This is the moving half of the left hinge on a pair of glasses. It joins the plastic temple to a steel eye on the frame and lets the temple fold inward by 86°, staying wherever it is put.

Origin: pivot axis, mid-height of the eye; x outward, y forward. The eye is 1.4 mm thick with a round end of 1.4 mm radius and a 1.5 mm bore, and grows from a plate at y 1.65. The screw is M1.4 x 0.3, 3.8 mm long under a 2.3 mm head, and comes from above; its upper 2 mm has a nylon coat 1.53 mm across. The temple's inner face runs from x 1.9 at its front end to x 2.4 at y −5; the temple is 2.9 mm thick there and nearly 6 mm tall.

A hand on the temple puts 27 N of pull or 125 N·mm of vertical bending through the joint. Sweat reaches it. Yearly need: 100,000.

The screw has to close this part on the eye, so I make it a fork whose upper arm can spring. The slot is 1.42 mm high, 0.02 mm more than the eye, and runs 3.8 mm behind the pivot. The upper knuckle is 0.79 mm thick. But the anchor crosses the slot and ties the two arms together as far forward as y −2.1, which leaves the upper arm a free length of about 3 mm, and only 2.1 mm at its outer edge. Closing the gap stresses it to roughly 3 x 200,000 x 0.02 x 0.79 / (2 x 3²) = 530 MPa, and by the same sum with 2.1 mm to as much as 1,070 MPa at that edge. Unhardened stainless steel 420 yields at about 350 MPa, so the arm bends for good, by less than the 0.02 mm gap, when the screw is first tightened. That costs no grip: the arm bends towards the eye, and it is the screw that presses it there, against the arm's spring. Nor should it crack: 1,070 / 200,000 is a strain of about 0.5%, and the unhardened steel stretches many times that before it breaks. So closing the gap calls for no hardening; the spring is still worth a test.

The lower knuckle is 1.59 mm thick to give the thread its length. The upper bore is 1.5 mm, tight on the nylon coat. The eye grips more of the coat than this bore does, so the tightened head and thread must help to turn the screw with the fork; whether it works loose is to be tested.

The fork narrows into a short leaf along the temple's inner face. An anchor there flares from 2.2 to 4 mm over 1.9 mm, for the plastic to close round. The piece is metal injection moulded, then drilled and tapped, which keeps both knuckles in line.

CAD program (OpenSCAD, mm):

```openscad
// Temple hinge left: drawn with x outward, then mirrored, so that outward is -x in the result.

$fn = 96;

KNUCKLE_R = 1.4;
FORK_TOP = 1.5;
FORK_LOW = -2.3;
SLOT_END = -3.8;
EYE_T = 1.4;
FORK_GAP = EYE_T + 0.02;
LEAF = [[-KNUCKLE_R, 0], [-0.6, -2.5], [1.3, -5.2], [2.7, -5.2], [2.1, KNUCKLE_R], [0, KNUCKLE_R]];
LEAF_R = 1.5;
TEMPLE_ANCHOR = [2.2, 4, 1.9];  // neck, flare, length
ANCHOR_H = 2.4;
TEMPLE_ANCHOR_AT = [2, -3.4];
SCREW_D = 1.4;
SCREW_HOLE = 1.5;
eps = 0.01;

function unit(v) = v / norm(v);

// Arc that rounds the outer corner b between a and c, counterclockwise
function fillet(a, b, c, r) =
    let (
        u = unit(a - b),
        v = unit(c - b),
        half = acos(u * v) / 2,
        centre = b + unit(u + v) * r / sin(half),
        start = atan2(b.y - a.y, b.x - a.x) - 90,
        turn = 180 - 2 * half,
        steps = ceil(turn / 360 * $fn)
    )
    [for (i = [0:steps])
        let (angle = start + turn * i / steps)
        centre + r * [cos(angle), sin(angle)]];

// The dovetail by which the plastic holds a hinge half.
module anchor(neck, flare, length) {
    polygon([[-neck / 2, 0], [neck / 2, 0], [flare / 2, length], [-flare / 2, length]]);
}

module handed(side) {
    if (side > 0) children();
    else mirror([1, 0, 0]) children();
}

module leaf() {
    polygon(concat(
        [LEAF[0]],
        fillet(LEAF[0], LEAF[1], LEAF[2], LEAF_R),
        fillet(LEAF[1], LEAF[2], LEAF[3], LEAF_R),
        [LEAF[3], LEAF[4], LEAF[5]]
    ));
}

module make_temple_hinge(side, drilled = true) {
    // A fork on a short leaf: a plain friction hinge, with no spring inside
    height = FORK_TOP - FORK_LOW;

    handed(side)
    difference() {
        union() {
            difference() {
                translate([0, 0, FORK_LOW])
                    linear_extrude(height) {
                        leaf();
                        circle(KNUCKLE_R);
                    }

                // the slot for the eye
                translate([-5, SLOT_END, -FORK_GAP / 2])
                    cube([10, 10, FORK_GAP]);
            }

            translate(concat(TEMPLE_ANCHOR_AT, 0))
                rotate(-90)
                    linear_extrude(ANCHOR_H, center = true)
                        anchor(TEMPLE_ANCHOR[0], TEMPLE_ANCHOR[1], TEMPLE_ANCHOR[2]);
        }

        if (drilled) {  // clear above, tapped below
            translate([0, 0, FORK_LOW - eps])
                cylinder(d = SCREW_D, h = height + 2 * eps);
            cylinder(d = SCREW_HOLE, h = FORK_TOP + eps);
        }
    }
}

make_temple_hinge(-1);
```
